A small stirrer for titration beakers hangs from a 6.00 mm rod turning at 2,600 rpm, and this bush is the rod's only bearing. It goes into a plain 9.00 mm seat, 34 mm long, in a PVC housing; below the seat is a 7 mm passage. The propeller's middle is 75 mm below the bush's lower end, and a flexible coupling above gives no sideways support. Motor torque is only 4 mN m, so friction must stay low. No lubricant is allowed, since it could drip into the sample, and acid, alkali and solvent vapours rise from below. Make 100 a year.

No grease, chemical vapour and little torque together point to PTFE, which runs dry. At 2,600 rpm the 6 mm surface moves at 0.8 m/s, and the side load is light.

Length matters most, because nothing else steadies the rod. I use 30 of the 34 mm available. With 0.10 mm of running clearance the rod can tilt 0.10 / 30, which moves the propeller about 0.3 mm aside. A 10 mm bush would allow about 0.8 mm.

The bush is turned from bar and reamed in the same chucking, so bore and outside are concentric. The outside is 9.06 mm, a press fit that needs no adhesive. Pressing squeezes the soft wall inward, so the bore is made 6.16 mm and closes to about 6.10 mm in the housing.

CAD program (FreeCAD, mm):

```python
"""Stirrer bush."""

import FreeCAD as App
import Part
from FreeCAD import Vector

EDGE = 0.3  # lead-in at both ends of the outside
STIRRER_BUSH_D = 9
STIRRER_BUSH_L = 30

outside = Part.makeCylinder((STIRRER_BUSH_D + 0.06) / 2, STIRRER_BUSH_L)
outside = outside.makeChamfer(EDGE, [e for e in outside.Edges if isinstance(e.Curve, Part.Circle)])

# Bores of 12 or less, like this bush's, stay square.
inside = Part.makeCylinder(6.16 / 2, STIRRER_BUSH_L)  # pressed in, its bore closes to 6.10

result = outside.cut(inside)
Part.show(result)
```
